- The hinge pin on which a glass lifter's lifting arm swings through 90 degrees.
- Measured along the pin from the hinge's middle: two bronze bushes with 20 mm bores lie at 23 to 34.5 mm on each side. They belong to the fixed carrier.
- The arm's two cheeks, 10 mm thick with 20 mm reamed bores, lie outside them at 35 to 45 mm.
- Worst load is 8.1 kN across the pin, shared by both sides, with the pane upright.
- The arm must swing freely however tightly the pin is secured, and the pin must not work loose.
- It has to come out sideways for service, with ordinary spanners.
- Slow movement by hand or crane, outdoors. 120 a year.

Each side passes 4.1 kN from cheek to bush over a lever of about 11 mm, which is 46 N m. A 19.9 mm shank sees about 60 MPa, so strength is ample. The size follows from the 20 mm bores, with 0.1 mm for plating and for the bushes closing up when pressed in. Tempered 42CrMo4 gives a harder surface to run in the bronze.

The pin is turned from bar. Its shank is 90.5 mm long, and the cheeks measure 90 mm over their outer faces. A washer and lock nut on the M16 end tighten against the shank's shoulder, which leaves 0.5 mm of end play and never clamps the arm. The threaded end is 26 mm long, and a relief groove starts 2.5 mm from the shoulder, beyond a plain land for the washer.

The head is 32 mm across and 7 mm thick. Two flats, 27 mm apart, take a spanner; below them a full 2 mm collar bears on the cheek.

The part in build123d (millimetres):

```python
"""Tilt pin, along z.

z = 0 is the head's underside, which lies on a cheek's outer face, 45 mm from the hinge's middle; the shank runs down from it.
"""

from build123d import *

RELIEF_W = 3.15                          # groove at the end of a thread
PLATE = 10
TILT_PIN = 20
TILT_PLAY = 0.1                          # half of it is left once the bushes are pressed in and the pin is plated
ARM_IN = 70                              # between the root cheeks
TILT_GRIP = ARM_IN + 2 * PLATE + 0.5
TILT_STUD, TILT_STUD_L, TILT_HEAD, TILT_HEAD_H, TILT_COLLAR, TILT_FLATS = 16, 26, 32, 7, 2, 27
ABOVE = (Align.CENTER, Align.CENTER, Align.MIN)


def outline(corners, origin=(0, 0), plane=Plane.XY):
    """A face through corners (u, v) or (u, v, radius), drawn about origin."""
    with BuildSketch(plane) as face:
        points = [(c[0] - origin[0], c[1] - origin[1]) for c in corners]
        Polygon(*points, align=None)
        for point, corner in zip(points, corners):
            if len(corner) > 2:
                fillet(face.vertices().sort_by_distance((*point, 0))[0], corner[2])
    return face.sketch


def half_section(corners):
    """The half section (r, z) of a round piece."""
    return outline(corners, plane=Plane.XZ)


def tilt_pin_profile():
    r, stud, relief, end = (TILT_PIN - TILT_PLAY) / 2, TILT_STUD / 2, -TILT_GRIP - 2.5, -TILT_GRIP - TILT_STUD_L
    return [(stud - 1.5, end), (stud, end + 1.5), (stud, relief - RELIEF_W), (stud - 1.5, relief - RELIEF_W), (stud - 1.5, relief), (stud, relief), (stud, -TILT_GRIP),
            (r - 0.5, -TILT_GRIP), (r, 0.5 - TILT_GRIP), (r, 0), (TILT_HEAD / 2, 0), (TILT_HEAD / 2, TILT_HEAD_H - 1), (TILT_HEAD / 2 - 1, TILT_HEAD_H)]


with BuildPart() as pin:
    revolve(half_section([(0, -TILT_GRIP - TILT_STUD_L), *tilt_pin_profile(), (0, TILT_HEAD_H)]), Axis.Z)
    with Locations((0, 0, TILT_COLLAR)):
        with GridLocations(0, TILT_FLATS + TILT_HEAD, 1, 2):     # spanner flats
            Box(TILT_HEAD, TILT_HEAD, TILT_HEAD_H, align=ABOVE, mode=Mode.SUBTRACT)

result = pin.part
```
